A cleanroom robot's arm stands on a tube that rises and turns through a floating plastic seal of 80.3 mm bore, over a stroke of 320 mm. At each end an aluminium plug, 76.58 mm in diameter and 20 mm long, is pressed in up to an 80 mm shoulder, with 371 mm between the shoulders; a 3 mm cross pin, 10 mm from each end, keeps the two plugs in line, and a 30 mm shaft turns inside. The arm overturns the tube with up to 20 N m, and the tube's bending may lower the mask, 700 mm from the axis, by at most 0.1 mm; it is wiped with isopropanol, and 200 are needed a year.

Stiffness and a clean running surface decide this part. A stainless 304 tube of 80 mm outside and 74 mm inside tilts by 20,000 × 371/(193,000 × 539,000) = 0.00007 rad, or 0.05 mm at the mask. The same section in aluminium would give 0.14 mm and miss the limit.

I turn it from 84 × 5 mm tube: the outside comes down to 80 mm, and the 74 mm bore stays as drawn. The outside is then ground, polished and electropolished over its full length, because the seal travels along nearly all of it.

Each end is bored to 76.5 mm for 21 mm, which gives the plug 0.08 mm of interference and 1 mm of room past its end. Round a rigid plug the 1.75 mm wall left there would see 193,000 × 0.08/76.5 = 200 MPa, just under what 304 yields at; the aluminium gives way a little and lowers that. Reamed holes take the cross pins.

The model, in build123d:

```python
"""Column."""

from dataclasses import dataclass
from build123d import *

COLUMN_D, COLUMN_TOP = 80, 661
COLUMN_WALL = 3
COLUMN_Z = 286
PLUG_D = 76.5
PLUG_L = 20
HEAD_RIM = 4
COLUMN_PIN_ANGLE = 120
HEAD_Z = COLUMN_TOP - HEAD_RIM - PLUG_L
PEG_PRESS = 0.02
PIN_PLAY, PIN_ROOM = 0.02, 1.5  # a dowel's slip fit, and the room past its ends
TO_X = Rot(0, 90, 0)
AT_COLUMN = Pos(0, 0, COLUMN_Z)


@dataclass
class Pins:
    """Like parallel pins. Each is pressed into the piece on the -z side of its place, and stands `out` of it."""

    name: str
    d: float
    length: float
    out: float
    places: list

    def __post_init__(self):
        self.press, self.slip = round(self.d - PEG_PRESS, 2), round(self.d + PIN_PLAY, 2)


def radial(at, r, z, angles):
    return [at * Rot(0, 0, a) * Pos(r, 0, z) * TO_X for a in angles]


COLUMN_PINS = Pins("Column pin", 3, 8, 0, [at for z in (COLUMN_Z, HEAD_Z) for at in radial(Pos(), COLUMN_D / 2, z + PLUG_L / 2, [COLUMN_PIN_ANGLE])])
UNDER = (Align.CENTER, Align.CENTER, Align.MAX)
CUT = Mode.SUBTRACT


def seen_from(at, places):
    return [at.inverse() * p for p in places]


def seat_pins(pins, at, through=0):
    """Reamed holes that the pins are pressed into: right through a wall of `through`, or blind."""
    with Locations(*seen_from(at, pins.places)):
        Cylinder(pins.press / 2, through or pins.length - pins.out + PIN_ROOM, align=UNDER, mode=CUT)


def half_section(outside, inside=(), start=0, edge=0.3):
    """The section of a turned piece, from steps of (diameter, up to z) that begin at z = start; its outer corners are broken by edge."""

    def stairs(steps):
        return [Vector(d / 2, z) for (d, top), low in zip(steps, (start, *(z for _, z in steps))) for z in (low, top)]

    path, points = stairs(outside) + stairs(inside or [(0, outside[-1][1])])[::-1], []
    for a, b, c in zip(path[-1:] + path, path, path[1:] + path[:1]):
        if edge and b.X and (b - a).cross(c - b).Z > 0 and min((b - a).length, (c - b).length) > 2.5 * edge:
            points += [b + (a - b).normalized() * edge, b + (c - b).normalized() * edge]
        else:
            points.append(b)
    with BuildSketch(Plane.XZ) as section:
        Polygon(*points, align=None)
    return section.sketch


top = COLUMN_TOP - HEAD_RIM - COLUMN_Z
with BuildPart() as p:
    revolve(half_section([(COLUMN_D, top)], [(PLUG_D, PLUG_L + 1), (COLUMN_D - 2 * COLUMN_WALL, top - PLUG_L - 1), (PLUG_D, top)], edge=0.2), Axis.Z)
    seat_pins(COLUMN_PINS, AT_COLUMN)

result = p.part
```
